Control boxes and batteries hang on the outside of a greenhouse vehicle's side frames. Two upright supports carry each set; 240 supports are needed a year.

Heights are from the middle of the lower frame beam:
- Two 40 mm square steel beams, at 0 and 240 mm, with their outer faces in line.
- The box's flat back has 9 mm holes at 55 and 205 mm.
- A battery tray, which stands on the box, has a 9 mm hole at 295 mm. Its wall ends at 318 mm, and the support mustn't show above it.
- Each pair carries 35 kg, centred 125 mm out from the beams.

One person must be able to hang the box and fasten both units from the path side, without reaching behind. Expect spray and damp.

What matters is fastening from one side. The support therefore carries its own threads: two 8 mm holes for pressed studs, on which the box hangs while its nuts go on, and a 10.5 mm hole for a weld nut that takes the tray's screw. The studs fall between the beams and the nut above the upper one, so their backs are free.

The load is light. Each support takes about 21 N m, or some 140 N of pull over the 150 mm between the studs. The upper stud is 15 mm from a beam, which gives about 25 MPa in a flat of 40 x 4 mm.

The flat is 335 mm long, from the lower beam's bottom edge to just under the tray's rim, so it can be welded across both beams. It is laser-cut S235, coated with the frame after welding.

The model, in FreeCAD:

```python
"""Box hanger.

y runs up from its lower end, 20 mm below the middle of the lower beam; z points outward from the beams' faces.
HANGER_Z, BOX_Z and TRAY_Z are heights above the ground, where the lower beam's middle is at 370.
"""

import FreeCAD as App
import Part
from FreeCAD import Vector

HANGER_W, HANGER_T, HANGER_Y, HANGER_Z = 40, 4, 140, (350, 685)
STUD_D = 8
BOX_H = 280
BOX_Z = 500
BOX_BOLTS = [(x, y) for x in (-HANGER_Y, HANGER_Y) for y in (-75, 75)]
TRAY_BOLT_Z = 25
TRAY_Z = BOX_Z + BOX_H / 2
WELD_NUT = {6: (8, 11, 5), 8: (10.5, 14, 6.5)}                          # DIN 929: hole, across flats, height


def bores(points, z, d, depth):
    return [Part.makeCylinder(d / 2, depth, Vector(x, y, z)) for x, y in points]


def block(x, y, z, radius):
    """A box between the given limits, with round upright edges."""
    box = Part.makeBox(x[1] - x[0], y[1] - y[0], z[1] - z[0], Vector(x[0], y[0], z[0]))
    upright = [e for e in box.Edges if abs(e.tangentAt(e.FirstParameter).z) > 0.9]
    return box.makeFillet(radius, upright)


HANGER_STUDS = [(0, BOX_Z + y - HANGER_Z[0]) for y in sorted({y for _, y in BOX_BOLTS})]
HANGER_NUTS = [(0, TRAY_Z + TRAY_BOLT_Z - HANGER_Z[0])]

hanger = block((-HANGER_W / 2, HANGER_W / 2), (0, HANGER_Z[1] - HANGER_Z[0]), (0, HANGER_T), 4)
hanger = hanger.cut(bores(HANGER_NUTS, 0, WELD_NUT[8][0], HANGER_T))
hanger = hanger.cut(bores(HANGER_STUDS, 0, STUD_D, HANGER_T))

result = hanger
Part.show(result)
```
